This is the rim of a guard round a welding wire spool on a robot. It keeps spatter and sleeves away from the spool's edge, and operators must see the wire through it.

- It is cemented on edge to a flat clear acrylic disc, 344 across, centred on the spool.
- Spool: 300 across. It starts 6 mm and ends 106 mm in front of the disc, and is changed by pulling it straight off forward.
- The wire runs from the coil (282 across when full, 158 when empty) to the mouth of an inlet 124 mm to the side of the axis and 223 above it. Nothing may touch it on the way. The bracket that carries spool, disc and inlet is mounted turned 12° clockwise, seen from the front; side, above and level are meant here as on the bracket before it is turned.
- No load but the odd knock.
- Yearly quantity 300.

The wire decides where the rim must be open. It crosses the guard's radius at about 38° above level when the spool is full and at about 51° when it is nearly empty. I leave 60° open, from 22° to 82°, and let the band cover the other 300°.

Its outside radius is 170 and its wall 3 mm, so the spool turns with 17 mm of room and comes off forward without touching. The band is 104 wide, which covers all but the front 2 mm of the spool.

Clear acrylic matches the disc, so cement bonds the two fully. The blank is a straight strip, about 882 by 104, cut by laser and bent hot over a drum. That needs no mould beyond the drum, which suits this quantity.

The part in CadQuery (millimetres):

```python
"""Guard band. The edge on the disc is at z = 0, and z points forward; x points level, to the inlet's side.

Drawn with its opening from 300 to 360 degrees. It is cemented on turned by 82 degrees about z, so that the opening lies from 22 to 82.
"""

import cadquery as cq

GUARD_R = 170
GUARD_T = 3
GUARD_W = 104
GUARD_ARC = 300

band = (
    cq.Workplane("XZ")
    .moveTo(GUARD_R - GUARD_T, 0)
    .rect(GUARD_T, GUARD_W, centered=False)
    .revolve(GUARD_ARC, (0, 0, 0), (0, 1, 0))
)

result = band
```
